- Soft gripping face on each of three fingers of a fruit picker.
- Datum: the centre of the finger's curved blade. Angles rise from outward (0 degrees) to forward (90 degrees), claw open.
- Blade: mean radius 51.3 mm, 3.3 mm thick, about 20 mm wide midway, from -104 to 28 degrees. A keel 3.3 mm thick stands on its inner side from -70 to 10 degrees and reaches in to a radius of 42.7 mm.
- A rib 4.4 mm thick joins the blade's back.
- The three pads close until they touch. They should press round fruit of 50 to 100 mm without bruising.
- Load: about 40 N a pad.
- It must not peel off when wet.
- 150,000 a year.

TPE moulded straight over the finger wraps blade and keel, so it cannot peel, and no glue or separate fitting is needed. The pad is 6.5 mm thick at its ends, which leaves about 1.5 mm over each side of the blade.

Its face is hollow to a radius of 48 mm lengthwise but crowned by up to 9 mm along the middle, so that the shut claw reaches in to smaller fruit. All three pads press a fruit from about 60 mm up; one of 50 to 60 mm is only caged. A higher crown would press smaller fruit too, but makes the pad thicker and heavier.

The pad widens from about 20 mm at the heel to about 36 mm near the tip, where corners of 12 mm radius spare the skin. Both faces fall away to the edges for draft. A pin steadies the blade during injection and leaves a 3.5 mm round mark on the back.

CAD program (build123d, mm):

```python
"""Pad, drawn from the finger's pivot with the claw open: x outward, y forward. The brief's datum, the blade's centre, is PAD_CENTRE."""

from math import radians, sin, tan
from build123d import *

RIVET_HOLE = 4.2
KNUCKLE_R, KNUCKLE_Z = 52, 115  # the fingers' pivots
FORK_GAP = 4.7  # of the forks that hold the finger, at their rivets
SPIDER_Z = 106.5
TAIL_R = 26.5
TAIL_Z = 21
FINGER_T, EYE_R = FORK_GAP - 0.3, 5  # EYE_R also round the slot
TAIL = Vector(TAIL_R - KNUCKLE_R, SPIDER_Z + TAIL_Z - KNUCKLE_Z)
SLOT_ANGLE, SLOT_AHEAD, SLOT_BEHIND = 45, 0.8, 3.5  # slanted, so that its rivet draws the knuckle inward against the grip
SLOT_WAY = Vector(-1, 0).rotate(Axis.Z, -SLOT_ANGLE)
FINGER_BACK = [(EYE_R, 0), (8, 16), (18.5, 28), (27, 38), (34, 51), (38.3, 65), (40, 76)]
FINGER_THROAT = [(-EYE_R, 0), (-7, 6.5), (-13, 9.5)]  # between tail and pivot
RIB_FROM, RIB_TO = -94, -6  # degrees round the pad's centre
PAD_CENTRE, PAD_R, PAD_T, PAD_FROM, PAD_TO = Vector(-14.5, 82.5), 48, 6.5, -109, 37
PAD_W, PAD_FLARE, PAD_TIP_R = 28.5, 5.5, 12  # the width halfway; degrees a side
PAD_CROWN = [0, 0.5, 3.5, 7.5, 9, 8.5, 5.5, 2, 0]
PAD_DRAFT = 0.6  # each face falls away so far to the edges
KEEL_T, KEEL_H, KEEL_FROM, KEEL_TO = 3.3, 7, -70, 10  # bears the crown
BLADE_R, BLADE_T, BLADE_W, BLADE_FROM, BLADE_TO = PAD_R + 3.3, 3.3, 20, -104, 28  # inside the pad
MARK_ANGLE, MARK_D = 17, 3.5  # left by the pin that steadies the blade in the mould
UP = (Align.CENTER, Align.CENTER, Align.MIN)


def wedge(plane, width, at, draft):
    """A drafted slab across the plane's x: so wide at y = at, and wider toward +y for a positive draft."""
    reach = 130
    near, far = (width / 2 + way * reach * tan(radians(draft)) for way in (-1, 1))
    with BuildPart() as slab:
        with BuildSketch(plane):
            Polygon((-near, at - reach), (near, at - reach), (far, at + reach), (-far, at + reach), align=None)
        extrude(amount=reach, both=True)
    return slab.part


def on_arc(radius, angle):
    return PAD_CENTRE + Vector(radius, 0).rotate(Axis.Z, angle)


def radial(angle):
    """A plane through the pad's centre: x outward at this angle, y across the pad."""
    return Plane(PAD_CENTRE, x_dir=on_arc(1, angle) - PAD_CENTRE, z_dir=on_arc(1, angle - 90) - PAD_CENTRE)


def make_blade():
    """The finger's spoon, with a keel under the pad's crown."""
    inner, outer, thin = BLADE_R - BLADE_T / 2, BLADE_R + BLADE_T / 2, BLADE_W * tan(radians(1))
    flare = wedge(Plane(PAD_CENTRE, x_dir=(0, 0, -1), z_dir=radial((BLADE_FROM + BLADE_TO) / 2).x_dir), BLADE_W, 0, PAD_FLARE)
    with BuildPart() as blade:
        with BuildSketch(radial(BLADE_FROM)):
            Polygon((inner, 0), (inner + thin, -BLADE_W), (outer - thin, -BLADE_W), (outer, 0), (outer - thin, BLADE_W), (inner + thin, BLADE_W), align=None)
        revolve(axis=Axis(PAD_CENTRE, (0, 0, 1)), revolution_arc=BLADE_TO - BLADE_FROM)
        add(flare, mode=Mode.INTERSECT)
        with BuildSketch():
            with BuildLine():
                keel = ThreePointArc(on_arc(BLADE_R, KEEL_FROM), on_arc(inner - KEEL_H, (KEEL_FROM + KEEL_TO) / 2), on_arc(BLADE_R, KEEL_TO))
                RadiusArc(keel @ 1, keel @ 0, BLADE_R)
            make_face()
        extrude(amount=KEEL_T / 2, both=True)
    return blade.part


def make_finger():
    blade, root, tip = make_blade(), on_arc(BLADE_R, RIB_FROM), on_arc(BLADE_R, RIB_TO)
    ahead, behind, aside = TAIL + SLOT_WAY * SLOT_AHEAD, TAIL - SLOT_WAY * SLOT_BEHIND, SLOT_WAY.rotate(Axis.Z, 90)
    with BuildPart() as finger:
        with BuildSketch():
            with BuildLine():
                RadiusArc(FINGER_THROAT[0], FINGER_BACK[0], -EYE_R)
                Spline(*FINGER_BACK, tangents=((0, 1), (0.1, 1)))
                Line(FINGER_BACK[-1], tip)
                RadiusArc(tip, root, BLADE_R)
                throat = Spline(*FINGER_THROAT, behind - SLOT_WAY * EYE_R, tangents=((0, 1), aside))
                hook = JernArc(throat @ 1, aside, EYE_R, -90)
                flank = Line(hook @ 1, ahead + aside * EYE_R)
                nose = JernArc(flank @ 1, SLOT_WAY, EYE_R - 0.5, -90)
                TangentArc(nose @ 1, root, tangent=nose % 1)
            make_face()
        extrude(amount=FINGER_T / 2, both=True)
        fillet(finger.edges().filter_by(Plane.XY), 0.6)
        with BuildSketch():
            Circle(RIVET_HOLE / 2)
            SlotCenterPoint((ahead + behind) / 2, ahead, RIVET_HOLE)
        extrude(amount=FINGER_T, both=True, mode=Mode.SUBTRACT)
        add(blade)
    return finger.part


def pad_mark():
    with BuildPart() as pin:
        with Locations(Plane(on_arc(BLADE_R, MARK_ANGLE), z_dir=(1, 0, 0))):
            Cylinder(MARK_D / 2, PAD_R, align=UP)
    return pin.part


def pad_section(angle, crown):
    half = PAD_W / 2 + PAD_R * sin(radians(angle - (PAD_FROM + PAD_TO) / 2)) * tan(radians(PAD_FLARE))
    ridge, face, back = PAD_R - crown, PAD_R + PAD_DRAFT + crown / 6, PAD_R + PAD_T - PAD_DRAFT
    slope = ridge + (face - ridge) / 3
    with BuildSketch(radial(angle)) as section:
        with BuildLine():
            Spline((face, -half), (slope, -half / 2), (ridge, 0), (slope, half / 2), (face, half))
            Line((face, half), (back, half))
            Spline((back, half), (PAD_R + PAD_T, 0), (back, -half))
            Line((back, -half), (face, -half))
        make_face()
    return section.sketch


step = (PAD_TO - PAD_FROM) / (len(PAD_CROWN) - 1)
sections, cores = [pad_section(PAD_FROM + k * step, crown) for k, crown in enumerate(PAD_CROWN)], [make_finger(), pad_mark()]
with BuildPart() as pad:
    loft(sections)
    corners = pad.edges().sort_by(SortBy.LENGTH)[:4].sort_by(Axis.Y)
    fillet(corners[2:], PAD_TIP_R)
    fillet(corners[:2], 3)
    fillet([edge for face in pad.faces().sort_by(SortBy.AREA)[-2:] for edge in face.edges()], 2)
    add(cores, mode=Mode.SUBTRACT)

result = pad.part
```
